Each end of a motor coil, 0.75 mm enamelled wire carrying up to 6.5 A at peak, has to be anchored during winding and then joined to a circuit board. Taking the top of the plastic insulator as datum, there is a hole of 1.19 mm diameter going 4 mm down, the 1.6 mm thick board has its underside 1.5 mm up and a 1.7 mm hole, and earthed metal begins 8 mm up, from which live parts must keep 3 mm. Wire and board are both soldered, and the yearly need is 720,000.

Some 720,000 a year of a small round part calls for heading: brass wire is cut, pointed and collared in one blow, then knurled and tinned for soldering.

The pin is 1.2 mm thick, 0.01 mm over its hole, and the knurl on the buried part bites into the plastic. At 6.5 A its 1.13 mm² carries under 6 A/mm².

A collar of 2.2 mm diameter and 0.5 mm thickness ends exactly 1.5 mm above the insulator. The board rests on it, since it is wider than the 1.7 mm hole. Below it 1 mm of pin stays free, room for one turn of the 0.75 mm wire, which the collar keeps from slipping off.

The length is 8.5 mm. That leaves 1.4 mm above the board for the solder, and 3.5 mm to the earthed metal. Both ends have 0.2 mm chamfers to find their holes.

The model, in OpenSCAD:

```openscad
// Terminal pin.

$fn = 96;

CHEEK_H = 12;
STANDOFF_H = 13.5;
PIN_D = 1.2;
PIN_L = 8.5;
PIN_CHAMFER = 0.2;
PIN_DEPTH = 4;
PIN_COLLAR_D = 2.2;
PIN_COLLAR_T = 0.5;

// From the end in the insulator, which is knurled. The board rests on the collar, which holds the pin in its hole and the wire on the pin.
module pin() {
    r = PIN_D / 2;
    c = PIN_CHAMFER;
    seat = PIN_DEPTH + STANDOFF_H - CHEEK_H;

    // (radius, z)
    rotate_extrude()
        polygon([
            [0, 0],
            [r - c, 0],
            [r, c],
            [r, seat - PIN_COLLAR_T],
            [PIN_COLLAR_D / 2, seat - PIN_COLLAR_T],
            [PIN_COLLAR_D / 2, seat],
            [r, seat],
            [r, PIN_L - c],
            [r - c, PIN_L],
            [0, PIN_L]
        ]);
}

pin();
```
